- Pushes each of four transceivers forward when its latch is released, and grounds its tail.
- Datum: mouth, board face, cage centreline, mm; left as seen from the front.
- Module tails stop 47.5 back, 47.7 at most. Port middles at ±7.125 and ±21.375. The push should still act 1 mm ahead of the stop and be 8 to 15 N at the stop.
- Rear wall: inner face 48.8 back. Roof underside 9.45 up. Connectors below reach 5.4 up and 47.6 back.
- Three dividers, 0.25 thick, at 0 and ±14.25, touch the rear wall up to 5.4; above that they end 0.35 short of it. The left side wall, centred at -28.5, ends 0.30 short, and 0.35 above 5.4. The part may use these gaps. A tab on each divider goes through the rear wall, 3.6 to 5.4 up. A corner tab of the rear wall laps over the outside of the left side wall, 2.9 to 5.1 up and out to -28.9.
- It goes in from below, 1.1 to the right of its place, and then slides left, before the dividers go in, with no fastener.
- 300,000 cages a year, one set of springs in each; indoors.

Four separate springs would each need a seat and handling, so I join four leaves on one rail. The gaps behind the dividers take a 0.3 strip. A long stroke in a short leaf needs high yield, so I choose extra-hard stainless 301, left bare and formed in a progressive die with the leaves along the grain.

The leaves are 3.5 high and start 5.6 up, clear of the connectors. Each runs nearly 11 across its port, bends 20.8° at a knee and stands 2.9 off the wall. A module at its stop leaves 1.3, so the leaf is pressed 1.6. The knee then lies on the wall and the arm beyond it pushes, by my estimate with 10 N and 1,000 MPa. The longest module sets the knee's bend: with the knee on the wall each further 0.1 adds over 2 N, so at 47.7 a leaf that stands 3.0 off the wall would give about 17 N, 2 more than allowed. The stress grows alike, to about 1,700 MPa, past the yield of 1,400, so that leaf would take a set. By the same estimate mine gives 14 N at 47.7. The longest module still brings it to about 1,400, its yield; that needs a test.

Beside each leaf a heel sits in the gap behind a divider or the left wall. Notches 0.45 wide let the dividers reach the rear wall below it.

CAD program (FreeCAD, mm):

```python
"""Rear spring. A comb on the rear wall. Each leaf's heel lies behind a divider, astride its rear tab, or behind the left side wall."""

import math

import FreeCAD as App
import Part
from FreeCAD import Vector

T = 0.25
PORT_W, PORT_H, PORT_L = 14.0, 8.95, 48.8  # SFP+ cage, SFF-8432
PITCH = PORT_W + T
PORTS = [(i - 1.5) * PITCH for i in range(4)]
SIDE = 2 * PITCH + T / 2  # outer face of a side wall
FOLD_SLOT_W = 0.45
SMALL_R, TIP_R = 0.2, 0.5  # corners of the rail and its notches, of the leaves' tips
REAR_TAB_W = 1.8
REAR_TAB_Z = 4.5
LEAF_T, LEAF_R, LEAF_Z, LEAF_H = 0.3, 1.2, 5.6, 3.5  # extra-hard stainless strip
LEAF = [(0, 5.5, LEAF_R), (5.0, 20.8, LEAF_R), (4.2, -55, LEAF_R), (0.3, 0, 0)]  # long enough to stay elastic with a module at 47.5
HEEL, RAIL_Z, RAIL_H = 1.1, 3.4, 1.5  # a heel reaches so far to each side of its wall
SEAT_Z, SEAT_PLAY = REAR_TAB_Z + REAR_TAB_W / 2, 0.05  # a step in the walls' rear edges holds the heels


def bent(profile, width, plane, t, corner):
    """A bent strip. Its middle leaves the plane's origin along local x, and a positive angle turns it toward local y."""

    def turn(at, angle, radius):
        x, y, a = at
        b = a + angle
        return x + radius * (math.sin(b) - math.sin(a)), y - radius * (math.cos(b) - math.cos(a)), b

    def beside(at, distance):
        x, y, a = at
        return Vector(x - distance * math.sin(a), y + distance * math.cos(a), -width / 2)

    def edge(start, middle, end, distance):
        if middle:
            return Part.Arc(beside(start, distance), beside(middle, distance), beside(end, distance)).toShape()
        return Part.LineSegment(beside(start, distance), beside(end, distance)).toShape()

    at = (0, 0, 0)
    segments = []  # start, middle of an arc, end
    for straight, angle, radius in profile:
        if straight:
            x, y, a = at
            end = (x + straight * math.cos(a), y + straight * math.sin(a), a)
            segments.append((at, None, end))
            at = end
        if angle:
            r = math.copysign(radius + t / 2, angle)
            middle = turn(at, math.radians(angle) / 2, r)
            end = turn(at, math.radians(angle), r)
            segments.append((at, middle, end))
            at = end

    # Out along one side, back along the other
    outline = [edge(start, middle, end, -t / 2) for start, middle, end in segments]
    outline.append(Part.LineSegment(beside(at, -t / 2), beside(at, t / 2)).toShape())
    outline += [edge(end, middle, start, t / 2) for start, middle, end in reversed(segments)]
    outline.append(Part.LineSegment(beside((0, 0, 0), t / 2), beside((0, 0, 0), -t / 2)).toShape())
    strip = Part.Face(Part.Wire(outline)).extrude(Vector(0, 0, width))

    tip = Vector(at[0], at[1], 0)
    tip_face = min(strip.Faces, key=lambda f: f.CenterOfMass.distanceToPoint(tip))
    corners = [e for e in tip_face.Edges if abs(e.Vertexes[0].Z - e.Vertexes[1].Z) < 1e-6]
    strip = strip.makeFillet(corner, corners)
    strip.Placement = plane
    return strip


def plate(y, z, width, height):
    """A rectangle of the strip flat on the rear wall, from its lower corner."""
    return Part.makeBox(LEAF_T, width, height, Vector(-PORT_L, y, z))


def slot(y, z, length, width):
    """A slot with round ends through the strip on the rear wall, about its centre."""
    half, r = (length - width) / 2, width / 2

    def point(dy, dz):
        return Vector(-PORT_L, y + dy, z + dz)

    outline = Part.Wire([
        Part.LineSegment(point(-half, -r), point(half, -r)).toShape(),
        Part.Arc(point(half, -r), point(half + r, 0), point(half, r)).toShape(),
        Part.LineSegment(point(half, r), point(-half, r)).toShape(),
        Part.Arc(point(-half, r), point(-half - r, 0), point(-half, -r)).toShape(),
    ])
    return Part.Face(outline).extrude(Vector(LEAF_T, 0, 0))


walls = [y - PITCH / 2 for y in PORTS]
slit, notch = LEAF_Z - RAIL_Z - RAIL_H, SEAT_Z + SEAT_PLAY - RAIL_Z

rail = plate(walls[0], RAIL_Z, walls[-1] - walls[0], RAIL_H)
heels = [plate(y - HEEL, RAIL_Z, 2 * HEEL, LEAF_Z + LEAF_H - RAIL_Z) for y in walls]
spring = rail.multiFuse(heels).removeSplitter()
for y in walls:
    spring = spring.cut(plate(y - FOLD_SLOT_W / 2, RAIL_Z, FOLD_SLOT_W, notch))

# The first heel ends flush with the corner tab, and above it
spring = spring.cut(plate(walls[0] - HEEL, RAIL_Z, HEEL, notch))
spring = spring.cut(plate(-SIDE - T - HEEL, RAIL_Z, HEEL, PORT_H))
spring = spring.removeSplitter()

corners = []
for e in spring.Edges:
    a, b = e.Vertexes[0].Point, e.Vertexes[-1].Point
    along_x = abs(a.y - b.y) < 1e-6 and abs(a.z - b.z) < 1e-6
    if along_x and min(abs(a.z - z) for z in (RAIL_Z, RAIL_Z + notch)) < 1e-4:
        corners.append(e)
spring = spring.makeFillet(SMALL_R, corners)

for y in PORTS:
    spring = spring.cut(slot(y, LEAF_Z - slit / 2, PITCH - 2 * HEEL + slit, slit))

leaf_plane = App.Placement(
    Vector(LEAF_T / 2 - PORT_L, 0, LEAF_Z + LEAF_H / 2),
    App.Rotation(Vector(0, 1, 0), Vector(1, 0, 0), Vector(0, 0, -1)),
)
leaf = bent(LEAF, LEAF_H, leaf_plane, LEAF_T, TIP_R)
spring = spring.multiFuse([leaf.translated(Vector(0, y + HEEL, 0)) for y in walls])

result = spring.removeSplitter()
Part.show(result)
```
